This is the face half of a toy robot's head for toddlers; 100,000 a year. Datum: the deck it stands on, at the seam's middle.

Two meshing eye gears, 45 mm across, turn outside the face on 7 mm hubs, 21.2 mm either side at height 60. A lens of 53 x 13.6 mm shows at 93.5, with a light board on pegs 16 mm either side at 81.5. There is a small mouth at about 40. A ball tube, 49.6 mm outside at its top and 51.5 mm at its foot, fills the middle. Its flange, 2.3 mm up, holds the head down. Under it two 6 mm screw bosses, 30.5 mm either side, and the head's wires pass through the neck's floor to the deck. Sprung 4 mm pins lie in the seam: two level at 82.5, tips 20.4 mm out; one upright 41 mm left, tip at 52. A leaf switch behind the right level pin has its 2.2 mm screw 43.4 mm out at 82.5, in a boss that ends 18.1 mm from the seam. 45 mm ears sit at 60, 50.6 mm out, where each has a 48 mm flange; the left one's 12.6 mm bearing reaches 6.7 mm further in.

The back half joins with 2.9 mm screws at (±37, 91.5) and (±30.5, 41). A child pushes the forehead with 50 N at 85.

The eyes set the face. Two 45 mm gears at 42.4 mm centres are about 87 mm wide, so they turn in a shallow recess of 94 x 58 mm, which covers part of their edges. Each hub runs in a sleeve with a 7.4 mm bore, 5.7 mm long, so the gear doesn't wobble on the 2 mm wall.

The half is an ABS moulding, 117 mm wide, open at the seam. Pins and ears lie in or across that plane. Half-bearings and grooves in both shells therefore trap them without screws of their own, and the mould needs no slides.

The neck has a 2 mm floor under the tube's flange, which holds the head down. Four bosses run from the face to within 7 mm of the seam and take the screws from behind, so the face shows none. Small pegs locate the light board, and the lens and mouth have windows.

The part in CadQuery (millimetres):

```python
"""Head front. Y is up and Z runs from the seam toward the face.

Heights count from the floor under the bench: the deck, the brief's datum, is at Y = 105.
"""

import math
import cadquery as cq

WALL = 2.0
DRAFT, LEAST = 1.0, 0.55  # degrees: outside faces; ribs and bores
PLAY = 0.4  # on the diameter of a journal
FLOAT = 0.15  # under a turning flange
LARGE, SMALL = (2.9, 2.35, 5.8, 3.2, 6.4), (2.2, 1.8, 4.6, 2.5, 5.0)
DECK = 105
PIN_D = 4
PIN_COLLAR, PIN_SPRING, PIN_SEAT, PIN_END, PIN_RIB = 7, 8.2, 15.2, 18.2, 1.5
PIN_LEAD = (0.8, 1.3)  # a slope on each of its two ribs squeezes the spring as the pin is pressed in
LEAF_REACH = 15
LEAF_AT, LEAF_EAR, LEAF_SEAT = PIN_END + 0.8, 4, (1.5, 3.1)  # the leaf switch behind a pin's tail closes after 0.85 mm of the pin's stroke; the place of its screw, and the faces of its ear
WHEEL_VALLEY = 7.9
WHEEL_PIN = 2.55
STEM_D = 9
CLIP_NECK = 20
LIGHT_BOARD = (40, 16, 1.0)
LIGHT_W = 25.15
LIGHT_PEGS = [(k * 16, 186.5) for k in (-1, 1)]
HEAD_Z = 166.5
HEAD_W = 117
HEAD_H = 79
HEAD_R = 26.5
FACE, FACE_FLOOR, CREST_W, CROWN = 31.5, 29.7, 65, 209.8
NECK_W, NECK_D, NECK_R = 74, 56, 21
HEAD_SCREWS, HEAD_SEAT = [(k * x, z) for k in (-1, 1) for x, z in ((37, 196.5), (30.5, 146))], 7
EYE_X = 21.2
EYE_Z = 165
EYE_HUB = 7
EYE_SLEEVE = 24
LENS = (53, 13.6, 6.2, 0, 198.5)
EAR_D, EAR_IN, EAR_OUT = 45, 50.6, 63.5
BALL_D, BALL_Z, BALL_WAY, GATE_Z = 45, 197.5, 47, 187.5
GATE_X = math.sqrt((BALL_D / 2 + PIN_D / 2) ** 2 - (BALL_Z - GATE_Z) ** 2) - PIN_D / 2
CLIP_PIN_X = -(EAR_OUT + FLOAT - CLIP_NECK - WHEEL_PIN)


def polar(r, angle, at=(0, 0)):
    return at[0] + r * math.cos(math.radians(angle)), at[1] + r * math.sin(math.radians(angle))


def rounded(w, h, r, x=0, y=0, grow=0):
    return (
        cq.Sketch()
        .push([(x, y)])
        .rect(w + 2 * grow, h + 2 * grow)
        .reset()
        .vertices()
        .fillet(r + grow)
        .reset()
    )


def belt(circles, grow=0):
    """The outline that runs anticlockwise round circles (x, y, r), drawn in Z and Y."""
    circles = [(x, y, r + grow) for x, y, r in circles]
    runs = []
    for (x, y, r), (u, v, s) in zip(circles, circles[1:] + circles[:1]):
        normal = math.degrees(math.atan2(v - y, u - x) - math.acos((r - s) / math.hypot(u - x, v - y)))
        runs.append((polar(r, normal, (x, y)), polar(s, normal, (u, v)), normal))
    path = cq.Workplane("ZY").moveTo(*runs[-1][1])
    for (x, y, r), before, after in zip(circles, runs[-1:] + runs, runs):
        sweep_angle = (after[2] - before[2]) % 360
        path = path.threePointArc(polar(r, before[2] + sweep_angle / 2, (x, y)), after[0]).lineTo(*after[1])
    return path.close()


def pad(sketch, z0, z1, angle=DRAFT):
    """The sketch at z0, extruded to z1 and narrowing by the draft angle."""
    return cq.Workplane("XY", origin=(0, 0, z0)).placeSketch(sketch).extrude(z1 - z0, taper=angle)


def discs(d, spots, z0, z1, angle=0):
    return cq.Workplane("XY", origin=(0, 0, z0)).pushPoints(spots).circle(d / 2).extrude(z1 - z0, taper=angle)


def block(x0, x1, y0, y1, z0, z1, angle):
    return (
        cq.Workplane("XY", origin=((x0 + x1) / 2, (y0 + y1) / 2, z0))
        .rect(abs(x1 - x0), abs(y1 - y0))
        .extrude(z1 - z0, taper=angle)
    )


def rib(x0, x1, y0, y1, tip, root):
    """A rib that has the given size at its tip, and thickens toward its root."""
    x0, x1 = sorted((x0, x1))
    grow = (root - tip) * math.tan(math.radians(LEAST))
    return block(x0 - grow, x1 + grow, y0 - grow, y1 + grow, root, tip, LEAST)


def posts(d, spots, tip, root):
    """Round posts that have diameter d at their tips, and thicken toward their roots."""
    grow = (root - tip) * math.tan(math.radians(LEAST))
    return discs(d + 2 * grow, spots, root, tip, LEAST)


def pin_ribs(root):
    """For a sprung pin along X, two ribs with half bearings; the piece opposite has the other halves."""
    tip = 0.05
    slope, high = PIN_LEAD
    mouth = [(PIN_COLLAR - slope, tip), (PIN_COLLAR, tip + high), (PIN_SEAT, tip + high), (PIN_SEAT + slope, tip)]
    return (
        rib(PIN_COLLAR - PIN_RIB, PIN_COLLAR - 0.03, -3.2, 3.2, tip, root)
        .union(rib(PIN_SEAT + 0.03, PIN_SEAT + PIN_RIB, -3.2, 3.2, tip, root))
        # a web keeps tall ribs from spreading under the spring
        .union(rib(PIN_COLLAR - 0.5, PIN_SEAT + 0.5, -0.7, 0.7, 3.3, root))
        .cut(cq.Workplane("XZ").polyline(mouth).close().extrude(4, both=True))
        .cut(cq.Workplane("YZ").circle((PIN_D + PLAY) / 2).extrude(PIN_SPRING, both=True))
        .cut(cq.Workplane("YZ").circle(1.2).extrude(PIN_END, both=True))
    )


HEAD_PINS = [(CLIP_PIN_X, EYE_Z - WHEEL_VALLEY, -90), (GATE_X, GATE_Z, 0), (-GATE_X, GATE_Z, 180)]
GATE_LEAF_SCREW = (GATE_X + LEAF_AT + LEAF_EAR, GATE_Z)
FOREHEAD = [(30.5, 191.5, 3.5), (22, CROWN - 9.1, 8.5)]  # depth, height and radius of the crest's bends


def crest(grow=0):
    """The raised band that runs from the forehead over the crown."""
    band = (
        belt([*FOREHEAD, (-6, CROWN - 3.35, 3.5), (-6, 191.1, 3.5)], grow)
        .extrude(40, both=True)
        .intersect(block(-CREST_W / 2 - grow, CREST_W / 2 + grow, 170, 220, 0, 40, DRAFT))
    )
    if not grow:
        band = band.faces("<X or >X").edges("not <Z").fillet(1.8)
    return band


def neck(grow=0, top=140):
    return (
        block(-NECK_W / 2 - grow, NECK_W / 2 + grow, DECK - min(grow, 0), top, 0, NECK_D / 2 + grow, LEAST)
        .faces(">Z")
        .edges("|Y")
        .fillet(NECK_R + grow)
    )


def skull(depth, edge, grow=0):
    return (
        pad(rounded(HEAD_W, HEAD_H, HEAD_R, 0, HEAD_Z, grow), 0, depth, 2)
        .faces(">Z")
        .edges()
        .fillet(edge)
    )


def make_room():
    """The room inside the head, less all that stands in it."""
    room = skull(FACE_FLOOR - WALL, 12 - 2.6, -WALL).union(crest(-WALL)).union(neck(-WALL))
    bearing = pin_ribs(FACE + 4)
    for x, y, way in HEAD_PINS:
        room = room.cut(bearing.rotate((0, 0, 0), (0, 0, 1), way).translate((x, y, 0)))
    for k in (-1, 1):
        room = room.cut(rib(k * (EAR_IN - 1.6), k * (EAR_IN - 0.3), EYE_Z - 14, EYE_Z + 14, 0.05, FACE))
        room = room.cut(rib(k * (EAR_IN - 1), k * HEAD_W / 2, EYE_Z - 0.8, EYE_Z + 0.8, EAR_D / 2 + 0.4, FACE))
        for z in (EYE_Z - 10, EYE_Z + 10):
            room = room.cut(rib(k * (EAR_IN + 1.8), k * HEAD_W / 2, z - 0.6, z + 0.6, 17, FACE))
    room = room.cut(posts(LARGE[2], HEAD_SCREWS, HEAD_SEAT, FACE))
    return room.cut(posts(SMALL[2], [GATE_LEAF_SCREW], LEAF_REACH + LEAF_SEAT[1], FACE))


def head_half():
    half = (
        skull(FACE, 12)
        .cut(pad(rounded(94, 58, 19, 0, HEAD_Z - 0.5), FACE + 0.2, FACE_FLOOR, 30))
        .union(crest())
        .union(neck())
        .union(neck(1, DECK + 6))
        .cut(make_room())
    )
    # the ball's way through the crown and the deck
    half = half.cut(cq.Workplane("XZ", origin=(0, 220, 0)).circle(BALL_WAY / 2).extrude(20))
    base = cq.Workplane("XZ", origin=(0, DECK + WALL + 0.5, 0))
    half = half.cut(base.circle((BALL_WAY + 2.6) / 2).extrude(WALL + 1.5))
    half = half.cut(
        cq.Workplane("XZ", origin=(0, DECK + WALL + 0.5, 0))
        .placeSketch(rounded(67.6, 21, 1.5))
        .extrude(WALL + 1.5)
    )
    # the ears and the stem
    for k in (-1, 1):
        ear = cq.Workplane("YZ", origin=(k * EAR_IN, EYE_Z, 0)).circle((EAR_D + 0.4) / 2)
        half = half.cut(ear.extrude(k * (HEAD_W - EAR_IN)))
    return half.cut(cq.Workplane("YZ", origin=(-EAR_IN, EYE_Z, 0)).circle((STEM_D + 4.2) / 2).extrude(3))


def mouth_plan(z0, z1, grow=0):
    return (
        cq.Workplane("XY", origin=(0, 0, z0))
        .polyline([(-7.2, 149), (-6.4, 141), (6.4, 141), (7.2, 149)])
        .close()
        .offset2D(grow, "intersection")
        .extrude(z1 - z0)
        .edges("|Z and <Y")
        .fillet(6 + grow)
        .edges("|Z and >Y")
        .fillet(1.5 + grow)
    )


def make_head_front():
    eyes, ceiling = [(k * EYE_X, EYE_Z) for k in (-1, 1)], FACE_FLOOR - WALL
    return (
        head_half()
        .cut(discs(LARGE[1], HEAD_SCREWS, HEAD_SEAT, ceiling - 1, LEAST))
        .union(discs(EYE_HUB + 3.6, eyes, ceiling, EYE_SLEEVE, DRAFT))
        .cut(discs(EYE_HUB + PLAY, eyes, FACE_FLOOR, EYE_SLEEVE, LEAST))
        .union(discs(4.4, LIGHT_PEGS, ceiling, LIGHT_W + LIGHT_BOARD[2]))
        .union(discs(1.75, LIGHT_PEGS, ceiling, LIGHT_W - 1))  # the ball tube keeps the light board on these pegs
        .cut(pad(rounded(*LENS, 0.1), ceiling - 2, FACE + 4, LEAST))
        .cut(mouth_plan(ceiling, FACE_FLOOR, 0.1))
        .cut(discs(SMALL[1], [GATE_LEAF_SCREW], LEAF_REACH + LEAF_SEAT[1], ceiling - 1, LEAST))
    )


result = make_head_front()
```
